A gearbox pokes out through the end plate of our welded chassis, and something has to close the hole against dust and knocks. Take the middle of the opening, on the plate's outer face, as datum.

The opening is 80 wide and 78 high in 10 mm structural steel. The gearbox is a cylinder of 115 diameter that lies parallel to the plate's width. Its axis is 55.35 behind the outer face and level with the datum, and it spans from 36 on one side to 38 on the other. It must not touch.

The piece is joined to the frame for good, before painting. At one end of the chassis a trailing box stands 36.5 from the plate and tilts by 10 degrees. At that end a cable socket is also screwed flat onto the plate after painting; its near side is 49.5 from the datum, on the side where the gearbox reaches 36. Hands can reach the edges. We need 600 a year.

The gearbox stands 57.5 − 55.35 = 2.15 mm proud of the plate, so a flat lid would foul it. A folded or pressed hood would need corner seams or a tool. I take a small piece of 6 mm S355 plate and mill a hollow into its back.

The hollow is 4 deep, which leaves 1.85 mm of air over the gearbox and a 2 mm skin. At the plate's face the cylinder is only 31 mm high, so a hollow of 50 mm is enough, and the full 6 mm stays above and below it. Its 80 mm width clears the gearbox's ends by 2 mm or more.

The outline is 90 × 88 mm. It laps the opening by 5 mm all round and leaves a full edge for a fillet weld. The socket is 49.5 − 45 = 4.5 mm from that edge, so the weld's leg must not exceed 4 mm there. Laser cutting gives the outline, and tumbling breaks the edges before the hollow is milled.

CAD program (build123d, mm):

```python
"""Gearbox cover."""

from build123d import *

POCKET_CORNER = 8.5
WINDOW = (80, 78)
HUMP_LAP, HUMP_T, HUMP_POCKET_H, HUMP_POCKET = 5, 6, 50, 4


def gearbox_cover_blank():
    with BuildSketch() as blank:
        RectangleRounded(WINDOW[0] + 2 * HUMP_LAP, WINDOW[1] + 2 * HUMP_LAP, HUMP_LAP)
    return blank.sketch


with BuildPart() as cover:
    extrude(gearbox_cover_blank(), HUMP_T)
    with BuildSketch():
        RectangleRounded(WINDOW[0], HUMP_POCKET_H, POCKET_CORNER)
    extrude(amount=HUMP_POCKET, mode=Mode.SUBTRACT)

result = cover.part
```
